- This beam carries a rotor, a landing leg and an aerial on one side of a drone, with cables inside.
- Datum: hub centre; x outward, z up.
- Inner socket: 22.15 mm bore, x = 56 to 96, M3 cross bolt along y at x = 74.
- Leg fitting: 22.2 mm bore, x = 105 to 191, M3 cross bolt along y at x = 116. The leg stands at x = 176.
- Motor pod: 20.25 mm spigot from x = 390 to a shoulder at x = 418. A 3 mm spring pin crosses at x = 403; it rises 10 degrees toward +y and sets the motor's lean.
- Aerial cable leaves upward at x = 386 and needs 6 mm.
- Loads: 33 N up at x = 450; in a hard landing, 280 N up at x = 176, or 140 N up there with 28 N m of twist about x.
- Rain and sun; 200 a year.

The landing governs: 280 N acts 80 mm beyond the socket's mouth, so the tube sees 22.4 N m there. A 22 mm tube with a 0.8 mm wall has a section modulus of 272 mm3, which gives 82 MPa. The case with twist reaches about 98 MPa, rotor thrust 43 MPa. Tube in 7075-T6 carries both with a wide margin, and drilled holes can bear bolts and a pin directly.

It is sawn to 362 mm, from the socket's floor to the pod's shoulder, and anodised. The bolt holes are 3.2 mm and run along y, so they lie near the neutral axis of vertical bending. The pin's hole is 3 mm, turned 10 degrees; one jig drills them all, because this angle sets the rotor's thrust direction.

The 6 mm cable hole breaks only the upper wall. It lies 64 mm from the motor, where thrust bends the tube with just 2 N m.

The part in build123d (millimetres):

```python
"""Side arm tube CCW."""

from build123d import *

SIDE_REACH, LONG_REACH = 450, 515  # along the arm to its motor
SIDE_ROOT, LONG_ROOT = 52, 44  # where the root fittings begin
MOTOR_LEAN = 10  # about the arm, so that thrust helps the rotor's torque in yaw
BOLT_HOLE = 3.2
ARM_D, TUBE_WALL = 22, 0.8
ARM_BORE = ARM_D - 2 * TUBE_WALL
ROOT_L = 44
SOCKET_DEPTH = 40
TUBE_START = ROOT_L - SOCKET_DEPTH
NECK_END = 32
POD_PIN = 47
POD_PIN_D = 3
SHOULDER_BOLT = 116
AERIAL_X = 400
AERIAL_WAY = -14
AERIAL_WAY_D = 6
BASE = (Align.CENTER, Align.CENTER, Align.MIN)


def arm_tube_sizes(side, spin):
    """From and to along the arm, and each cross hole's place, lean and size."""
    start, reach = (SIDE_ROOT, SIDE_REACH) if side else (LONG_ROOT, LONG_REACH)
    holes = [(start + ROOT_L / 2, 0, BOLT_HOLE), (reach - POD_PIN, spin * MOTOR_LEAN, POD_PIN_D)] + [(SHOULDER_BOLT, 0, BOLT_HOLE)] * side
    return start + TUBE_START, reach - NECK_END, holes


side = True
spin = 1

start, end, holes = arm_tube_sizes(side, spin)
with BuildPart() as tube:
    with BuildSketch(Plane.YZ.offset(start)):
        Circle(ARM_D / 2)
        Circle(ARM_BORE / 2, mode=Mode.SUBTRACT)
    extrude(amount=end - start)
    for x, lean, size in holes:
        with Locations(Location((x, 0, 0), (90 + lean, 0, 0))):
            Hole(size / 2)
    if side:
        with Locations((AERIAL_X + AERIAL_WAY, 0, 0)):
            Cylinder(AERIAL_WAY_D / 2, ARM_D, align=BASE, mode=Mode.SUBTRACT)

result = tube.part
```
